The drive of a robot vacuum sits on a flat gear plate and needs closing against hair and dust, with its grease kept in. Datum: upright shaft's axis, plate top z = 0, mm.

- Plate: Ø2 pegs, 2.5 high, at (-12, 26) and (21.5, 4); screws 2.3 x 8 at (29.5, -5), (17, 25), (-30, 28), (-30, -7.5).
- Upright shaft: end Ø2.5, free from z = 9.5 to 14.5, wants a bearing; side load 3 N at stall. A Ø16 wheel turns below.
- Two Ø16 gears at (7.55, -13.1) and (-5.5, -20.6), top z = 9.55, must not climb. Each carries a Ø12.4 pulley above; Ø1.2 belts run at z = 12.8 and go on last.
- Motor along x from -34.8 to -9.8, centred on y = 10.1, 20.1 wide, 15.1 high, to be held down. Its Ø6 worm, at z = 7.55, reaches x = 4.
- Two wires leave towards -x at y = 3.5 and 16.7.

The belts have to go on after the grease is closed in, so the pulleys must stand outside. The cover has a low deck with its underside at 10.0 mm, and two 13.4 mm holes through which the pulleys rise. The 16 mm gears can't pass these holes, and have 0.45 mm of lift before the deck stops them. The deck's top, at 11.3 mm, leaves 0.9 mm under the belts.

Motor and worm are too tall for that deck, since the worm reaches 10.55 mm. Over them the roof rises to 15.7 mm inside, and two ribs come down to 15.1 mm to hold the motor.

I mould the cover in acetal, because it then serves as the shaft's top bearing: a 2.62 mm bore in a closed boss. The 3 N load gives about 0.3 MPa there.

Two openings in the end wall let the wires out and are tapered, so the core forms them without slides. Holes of 2.15 mm fit closely over the pegs and place the bearing.

CAD program (FreeCAD, mm):

```python
"""Gear cover. Both small pulleys stand out through its low deck, clear of the grease; the deck keeps their gears down.

It is drawn in its place in the robot: the brief's datum, the upright shaft's axis at the plate's top, lies at (0, 66, 27).
"""

import math
import FreeCAD as App
import Part
from FreeCAD import Vector

THIN = 1.5  # inner mouldings
DRAFT = 1
SHUT_OFF = 4
CLEAR_D = 2.8
RUN_D = 2.15
END_D = 2.5
RUN_PLAY = 0.12
SWIVEL = (0, 66)
CARRIER_Z = 23
WASHER = (8, 14, 1)
UPRIGHT_Z = 14.7
UPRIGHT_L = 26.8
MODULE = 0.5
CENTRE_PLAY = 0.1
WHEEL_TEETH = 30
WORM_D = 5
WORM_PLAY = 0.1
GEAR_CENTRES = MODULE * WHEEL_TEETH + CENTRE_PLAY
TAKE_OFF_ANGLES = (-60, 210)
SMALL_PULLEY_D = 10
PULLEY_FLANGE = 1.2
MOTOR_130 = (20.1, 15.1, 25)
MOTOR_X = -9.8
TERMINAL_Y = 6.6
CASE_Z = CARRIER_Z + THIN + WASHER[2]
CASE_TOP_Z, COVER_DECK_Z, COVER_Z = CASE_Z + THIN, 37, 42.7
WORM_Y, WORM_Z = SWIVEL[1] + (MODULE * WHEEL_TEETH + WORM_D) / 2 + WORM_PLAY, CASE_TOP_Z + MOTOR_130[1] / 2
# corners, counter-clockwise
CASE_ROOMS = [(-40, 64.8), (-15, 64.8), (-15, 36), (17, 36), (17, 76), (9.5, 76), (9.5, 87.4), (-40, 87.4)]
MOTOR_ROOMS = [(-40, 64.8), (-6.5, 64.8), (-6.5, 72), (9.5, 72), (9.5, 87.4), (-40, 87.4)]  # where the cover rises over motor and worm
CASE_EARS = [((29.5, 61), (16, 61)), ((17, 91), (8, 85)), ((-30, 94), (-30, 86)), ((-30, 58.5), (-30, 66))]  # screw, root
CASE_PEGS = [((-12, 92), (-12, 86)), ((21.5, 70), (16, 70))]
EAR_W, LUG_W = 8.4, 5
WIRE_D = 1.2  # 26 AWG


def polar(r, angle, centre=(0, 0)):
    return centre[0] + r * math.cos(math.radians(angle)), centre[1] + r * math.sin(math.radians(angle))


def lean(height, angle=DRAFT):
    return abs(height) * math.tan(math.radians(angle))


TAKE_OFFS = [polar(GEAR_CENTRES, TAKE_OFF_ANGLES[0], SWIVEL)]
TAKE_OFFS.append(polar(GEAR_CENTRES, TAKE_OFF_ANGLES[1], TAKE_OFFS[0]))


def bore(d, mouth, end, at, chamfer_size=0.3):
    """A hole with a lead-in at its mouth."""
    lead_in = Part.makeCone(d / 2 + chamfer_size, d / 2, chamfer_size, Vector(at[0], at[1], mouth))
    hole = Part.makeCylinder(d / 2, end - mouth - chamfer_size, Vector(at[0], at[1], mouth + chamfer_size))
    return lead_in.fuse(hole)


def ears(pairs, width):
    """Round-ended tongues, each from its root out to its hole."""
    tongues = []
    for hole, root in pairs:
        a, b = Vector(root[0], root[1], CASE_TOP_Z), Vector(hole[0], hole[1], CASE_TOP_Z)
        along = (b - a).normalize() * (width / 2)
        side = Vector(-along.y, along.x, 0)
        outline = Part.Wire([
            Part.LineSegment(a - side, b - side).toShape(),
            Part.Arc(b - side, b + along, b + side).toShape(),
            Part.LineSegment(b + side, a + side).toShape(),
            Part.Arc(a + side, a - along, a - side).toShape(),
        ])
        tongues.append(Part.Face(outline).extrude(Vector(0, 0, THIN)))
    return tongues


def case_outline(z, grow=0, rooms=CASE_ROOMS, r=3.5):
    """The rooms' outline at height z, its corners rounded by r, then grown."""
    points = [Vector(x, y, z) for x, y in rooms]
    arcs = []
    for i, corner in enumerate(points):
        u = (corner - points[i - 1]).normalize()
        v = (points[(i + 1) % len(points)] - corner).normalize()
        turn = u.cross(v).z  # 1 at an outer corner, -1 at an inner one
        centre = corner - u * r + v * r
        start = corner - u * r + Vector(u.y, -u.x, 0) * grow
        middle = centre + (corner - centre).normalize() * (r + turn * grow)
        end = corner + v * r + Vector(v.y, -v.x, 0) * grow
        arcs.append((start, middle, end))
    edges = []
    for i, (start, middle, end) in enumerate(arcs):
        edges.append(Part.Arc(start, middle, end).toShape())
        edges.append(Part.LineSegment(end, arcs[(i + 1) % len(arcs)][0]).toShape())
    return Part.Wire(edges)


def prism(z0, z1, grow=0, rooms=CASE_ROOMS):
    """The outline at height z0, drawn in by the draft angle on its way to z1."""
    return Part.makeLoft([case_outline(z0, grow, rooms), case_outline(z1, grow - lean(z1 - z0), rooms)], True, True)


def cover_openings():
    """Ways out of the gear cover for the motor's two wires."""
    openings = []
    x, top = CASE_ROOMS[0][0] - 3.5, WORM_Z + 2
    w0 = (WIRE_D + 2.4) / 2
    w1 = w0 - lean(top - CASE_TOP_Z, SHUT_OFF)
    for s in (1, -1):
        y = WORM_Y + s * TERMINAL_Y
        outline = Part.makePolygon([
            Vector(x, y - w0, CASE_TOP_Z),
            Vector(x, y + w0, CASE_TOP_Z),
            Vector(x, y + w1, top),
            Vector(x, y - w1, top),
            Vector(x, y - w0, CASE_TOP_Z),
        ])
        openings.append(Part.Face(outline).extrude(Vector(6, 0, 0)))
    return openings


deck, tip = COVER_DECK_Z + 1.3, UPRIGHT_Z + UPRIGHT_L + 0.6

raised = prism(deck, COVER_Z + THIN, THIN - lean(deck - CASE_TOP_Z), MOTOR_ROOMS)
raised = raised.makeFillet(1.5, [e for e in raised.Edges if e.CenterOfMass.z > COVER_Z + THIN - 0.01])
cover = prism(CASE_TOP_Z, deck, THIN).fuse(raised)
cover = cover.multiFuse(ears(CASE_EARS, EAR_W) + ears(CASE_PEGS, LUG_W))
cover = cover.cut(prism(CASE_TOP_Z, COVER_DECK_Z))
cover = cover.cut(prism(COVER_DECK_Z, COVER_Z, -lean(COVER_DECK_Z - CASE_TOP_Z), MOTOR_ROOMS))

# top bush of the upright shaft
bush_r, bush_h = END_D / 2 + THIN, tip + 1.2 - deck
cover = cover.fuse(Part.makeCone(bush_r + lean(bush_h), bush_r, bush_h, Vector(SWIVEL[0], SWIVEL[1], deck)))
cover = cover.cut(bore(END_D + RUN_PLAY, COVER_DECK_Z, tip, SWIVEL, 0.5))

for place in TAKE_OFFS:
    cover = cover.cut(bore(SMALL_PULLEY_D + 2 * PULLEY_FLANGE + 1, COVER_DECK_Z, deck, place, 0.15))

for back in (4, 16):  # ribs that hold the motor down
    rib_z = CASE_TOP_Z + MOTOR_130[1]
    cover = cover.fuse(Part.makeBox(1.2, 12, COVER_Z - rib_z, Vector(MOTOR_X - back - 0.6, WORM_Y - 6, rib_z)))

for opening in cover_openings():
    cover = cover.cut(opening)
for hole, _ in CASE_EARS:
    cover = cover.cut(Part.makeCylinder(CLEAR_D / 2, THIN, Vector(hole[0], hole[1], CASE_TOP_Z)))
for hole, _ in CASE_PEGS:
    cover = cover.cut(bore(RUN_D, CASE_TOP_Z, CASE_TOP_Z + THIN, hole))

result = cover.removeSplitter()
Part.show(result)
```
